The track drive's gearbox hangs on the inside of the hull's side, and this part joins the two. The gap between the gearbox's face and the hull is 15 mm. All positions are from the output axis.

The gearbox has eight M8 threads, 14 mm deep, on a 95 mm circle, the first one level with the axis. Its hollow shaft, 40 mm in diameter, stands 3 mm proud and turns. On the hull's outer face sits a flange bearing for the same shaft. Its four M10 bolts, on a 70 mm square, pass through its 14 mm flange and the 4 mm hull and should hold the gearbox too. They must go in from outside, with nobody at the inner end.

The joint carries 250 N m and 2.1 kN sideways. 400 a year, inside a damp hull.

Two bolt patterns meet here: M8 on a 95 mm circle and M10 on a 70 mm square, which is a 99 mm circle. They are too close in radius for long bolts through both, but turned by 45° they sit side by side in one ring.

I fill the 15 mm gap with a plate ring, 125 mm outside and 70 mm inside, well clear of the turning shaft. Four countersunk M8 screws hold it to the gearbox. Their heads sink flush, so the ring lies flat on the hull. Between them are four M10 threads through the full 15 mm; an M10 × 30 bolt engages 12 mm of them.

At 250 N m each M8 carries 250 / (4 × 0.0475) = 1.3 kN, and its share of the sideways load adds 2.1 / 4 = 0.5 kN, so 1.8 kN at worst. Tightened to 14 kN, it holds 0.15 × 14 = 2.1 kN by friction between ring and gearbox. That leaves little to spare, so no coat that could settle may lie in this joint. The ring is laser-cut from S235, then drilled, countersunk and tapped, and powder coated with its threads, its countersinks and the face toward the gearbox masked.

CAD program (CadQuery, mm):

```python
"""Reducer spacer. Carries the reducer's bolt circle over to the flange bearing's square."""

import cadquery as cq

HULL_Y = 300  # half width
SIDE_T = 4
HULL_INSIDE = HULL_Y - SIDE_T
REDUCER_Y = 228
REDUCER_HALF = 53
REDUCER_PCD = 95
SPACER_T, SPACER_D, SUNK = HULL_INSIDE - REDUCER_Y - REDUCER_HALF, 125, 18.2
UNIT_BOLTS = 70
CLEAR = {3: 3.4, 4: 4.5, 5: 5.5, 6: 6.6, 8: 9, 10: 11, 16: 17}

spacer = (
    cq.Workplane("XY")
    .circle(SPACER_D / 2)
    .circle(35)
    .extrude(SPACER_T)
    .faces(">Z")
    .workplane(origin=(0, 0, 0))
    .rarray(UNIT_BOLTS, UNIT_BOLTS, 2, 2)
    .hole(10)
    .faces(">Z")
    .workplane(origin=(0, 0, 0))
    .polarArray(REDUCER_PCD / 2, 0, 360, 4)
    .cskHole(CLEAR[8], SUNK, 90)
)

result = spacer
```
